- Supports the charging contacts at a vehicle's tail, and passes the dock's push into the frame.
- Datum: the top of a 9.53 mm steel beam, below and ahead of the contacts. The beam ends 10 mm ahead of the contact block's front face. Its two M6 threads for this part lie 27 mm ahead of that face, 32 mm either side of the block's middle.
- Contact block: plastic, 92 mm wide, 72 high and 8 thick, centred 52.5 mm above the datum, its flat front face against this part. It is screwed on from astern, 39 mm either side of its middle.
- Live M4 studs with nuts stand out of the block's front, 20 mm to each side and 18 mm above and below its middle. The two on one side also carry cable lugs, 11 mm across. All need 3 mm of air or more.
- Load: two sprung fingers, 50 N each, pushing forward.
- One per vehicle, 20 a year.

The push is forward and the beam lies below, so an angle is enough: a foot on the beam and a leg behind the block. It is laser-cut from 4.76 mm S235, bent to a 12 mm outer radius and zinc-plated. It is as wide as the block, 92 mm, and as high as its top.

A 60 x 54 mm window keeps steel away from the live studs. Measured from the cable lugs, 3.5 mm of air remains above and below, and 4.5 mm at the side.

The window leaves two 16 mm strips. The 100 N acts 27 mm above its lower edge, so they bend with 2.7 N m. Their section modulus is 121 mm³, which gives 22 MPa.

Two M4 threads in the strips take the block's screws; 4.76 mm of steel is enough thread for them. Two 7 mm holes in the 52 mm foot take M6 screws and leave room to line it up.

The part in build123d (millimetres):

```python
"""Contact bracket. Takes the push of the dock's sprung fingers into the frame."""

import math
from build123d import *

def sin(a):
    return math.sin(math.radians(a))


def cos(a):
    return math.cos(math.radians(a))


def walk(start, heading, steps):
    """The edges of a path of straights (a length) and bends (radius, angle; positive to the left)."""
    at, edges = Vector(*start), []
    for step in steps:
        way = Vector(cos(heading), sin(heading))
        if isinstance(step, tuple):
            radius, angle = step
            chord = Vector(cos(heading + angle / 2), sin(heading + angle / 2)) * (2 * radius * abs(sin(angle / 2)))
            edges.append(Edge.make_tangent_arc(at, way, at + chord))
            at, heading = at + chord, heading + angle
        else:
            edges.append(Edge.make_line(at, at + way * step))
            at = at + way * step
    return edges


def beside(steps, offset):
    """The steps of the path that runs offset to the left."""
    return [(s[0] - math.copysign(1, s[1]) * offset, s[1]) if isinstance(s, tuple) else s for s in steps]


def band(start, heading, steps, near, far):
    """The face between two paths, near and far to the left of the given one."""
    a, b = (walk((start[0] - d * sin(heading), start[1] + d * cos(heading)), heading, beside(steps, d)) for d in (near, far))
    face = Face(Wire([*a, Edge.make_line(a[-1] @ 1, b[-1] @ 1), *b, Edge.make_line(a[0] @ 0, b[0] @ 0)]))
    return face if face.normal_at().Z > 0 else -face


def rounded(*corners):
    """A polygon whose corners (x, y) or (x, y, radius) are rounded."""
    with BuildSketch(mode=Mode.PRIVATE) as shape:
        Polygon(*[c[:2] for c in corners], align=None)
        for c in corners:
            if len(c) > 2:
                fillet(shape.vertices().sort_by_distance((*c[:2], 0))[0], c[2])
    face = shape.face()
    return face if face.normal_at().Z > 0 else -face


def angle_path(foot, leg, t, outer_r=None):
    """A bent angle (start, heading, steps, thickness): its foot lies on z = 0, the back of its leg on x = 0."""
    r = outer_r or 2 * t
    return (-foot, 0), 0, [foot - r, (r, 90), leg - r], t


def bent(path, width):
    """A strip that follows a path in x and z."""
    start, heading, steps, t = path
    with BuildPart(mode=Mode.PRIVATE) as strip:
        with BuildSketch(Plane.XZ):
            add(band(start, heading, steps, 0, t))
        extrude(amount=width / 2, both=True)
    return strip.part


def turned(profile):
    """A solid of revolution about z from corners (diameter, z)."""
    with BuildPart(mode=Mode.PRIVATE) as body:
        with BuildSketch(Plane.XZ):
            add(rounded(*[(d / 2, *rest) for d, *rest in profile]))
        revolve(axis=Axis.Z)
    return body.part


def drilled(d, places, z0, z1, sink=0):
    """Holes along z from the mouth at z0 to z1, with a 90 degree countersink of diameter sink."""
    way = math.copysign(1, z1 - z0)
    mouth = [(sink, z0), (d, z0 + way * (sink - d) / 2)] if sink else [(d, z0)]
    hole = turned([(0, z0), *mouth, (d, z1), (0, z1)])
    return [Pos(*at) * hole for at in places]


TAIL_Z = 274
TAIL_UNIT_W = 92
CONTACTS_H = 72
T_BRACKET = 4.76
T_BEAM = 9.53
BEAM_Z = 212
BEAM_TOP = BEAM_Z + T_BEAM
TAIL_FOOT = 52
TAIL_FOOT_SCREWS = [(-27, -32), (-27, 32)]


def holes(d, places):
    """Round holes in the sketch being drawn."""
    return [Pos(*at) * Face(Wire.make_circle(d / 2)) for at in places]


BRACKET_R = 12
TAIL_RISE = TAIL_Z - BEAM_TOP
CONTACT_BRACKET = angle_path(TAIL_FOOT, TAIL_RISE + CONTACTS_H / 2, T_BRACKET, BRACKET_R)
TAIL_LEG = Plane.YZ.shift_origin((0, 0, TAIL_RISE))
BLOCK_SCREWS = [(-39, 0), (39, 0)]

with BuildPart() as bracket:
    add(bent(CONTACT_BRACKET, TAIL_UNIT_W))
    add(drilled(7, TAIL_FOOT_SCREWS, 0, T_BRACKET), mode=Mode.SUBTRACT)
    with BuildSketch(TAIL_LEG):
        RectangleRounded(60, 54, 6)  # clear of the live studs
        add(holes(4, BLOCK_SCREWS))
    extrude(amount=-T_BRACKET, mode=Mode.SUBTRACT)

result = bracket.part
```
